Users clamp their vacuum line to this connector on top of a dry pump, so its upper end must be an ISO-KF DN 25 flange: 40 mm outside, with a 15° clamping taper and a centring recess of 26.2 mm. Its lower end enters an M26 × 1.5 port in an aluminium boss 44 mm across; below the boss's flat face, the datum, lie a recess 32.4 mm wide and 1.9 mm deep for a 26 × 2.5 mm O-ring, a 26.4 mm counterbore down to 3 mm, and thread down to 15 mm. It must pass 20 m³/h, seal at 0.03 mbar with water vapour present, and be tightened with a spanner. The pump's height limit leaves 44 mm above the face, and 4,000 are made a year.

This fitting joins a standard flange to a threaded port and must not leak or rust in wet gas. Apart from two spanner flats it is round, so it is turned from 304 stainless bar, which also gives fine sealing faces.

A 36 mm shoulder covers the 32.4 mm recess and stops on the boss, metal to metal. That squeezes the O-ring from 2.5 to 1.9 mm, or 24%, however hard the fitting is tightened. Under the shoulder a plain 26 mm collar gives the ring a smooth inner wall, and a groove below it lets the threading tool run out.

The bore is 20 mm. A wider one would thin the wall at that groove, which is already (23.8 − 20) / 2 = 1.9 mm. At 20 m³/h the gas moves at about 18 m/s.

Flats 27 mm across sit just above the shoulder. Over them, 10 mm of 28 mm neck leaves room for the clamp, and the top is 27 mm above the boss.

The part in OpenSCAD (millimetres):

```openscad
// Inlet fitting.

$fn = 96;

PORT_D = 26;
PORT_L = 14;
PORT_BOSS = 18;
KF_D = 40;
KF_RIM = 3;
KF_TAPER = 15;
KF_RECESS = [26.2, 2.5];  // diameter, depth
KF_NECK = 28;
KF_BORE = 20;
BREAK = 0.3;  // on the fittings' open edges
INLET_H = 27;
INLET_FLATS = [27, 2, 10];  // size, start, height

function slope(length, angle) = length * tan(angle);

// Profiles are (r, z) points about Z
STUB = [
    [PORT_D / 2 - 1, -PORT_L],
    [PORT_D / 2, 1 - PORT_L],
    [PORT_D / 2, -5.5],
    [11.9, -5.5],
    [11.9, -2.5],
    [PORT_D / 2, -2.5],
    [PORT_D / 2, 0],
    [PORT_BOSS, 0]
];

// ISO-KF DN 25, from the neck round to the bore.
function kf_end(top) =
    let (
        rim = KF_D / 2,
        recess = KF_RECESS[0] / 2,
        bore = KF_BORE / 2,
        back = top - KF_RIM,
        floor_z = top - KF_RECESS[1]
    )
    [
        for (r = [KF_NECK / 2, rim - BREAK]) [r, back - slope(rim - r, KF_TAPER)],
        [rim, back + BREAK],
        [rim, top - BREAK],
        [rim - BREAK, top],
        [recess + BREAK, top],
        [recess, top - BREAK],
        [recess, floor_z],
        [bore + BREAK, floor_z],
        [bore, floor_z - BREAK]
    ];

INLET_BODY = [
    [PORT_BOSS, 1.5 - BREAK],
    [PORT_BOSS - BREAK, 1.5],
    [15, 1.5],
    [15, 11],
    [KF_NECK / 2, 12]
];

module spanner_flats(size, start, height) {
    for (side = [-1, 1])
        translate([side * (size + 8) / 2, 0, start + height / 2])
            cube([8, 2 * PORT_BOSS, height], center = true);
}

difference() {
    rotate_extrude()
        polygon(concat([[KF_BORE / 2, -PORT_L]], STUB, INLET_BODY, kf_end(INLET_H)));
    spanner_flats(INLET_FLATS[0], INLET_FLATS[1], INLET_FLATS[2]);
}
```
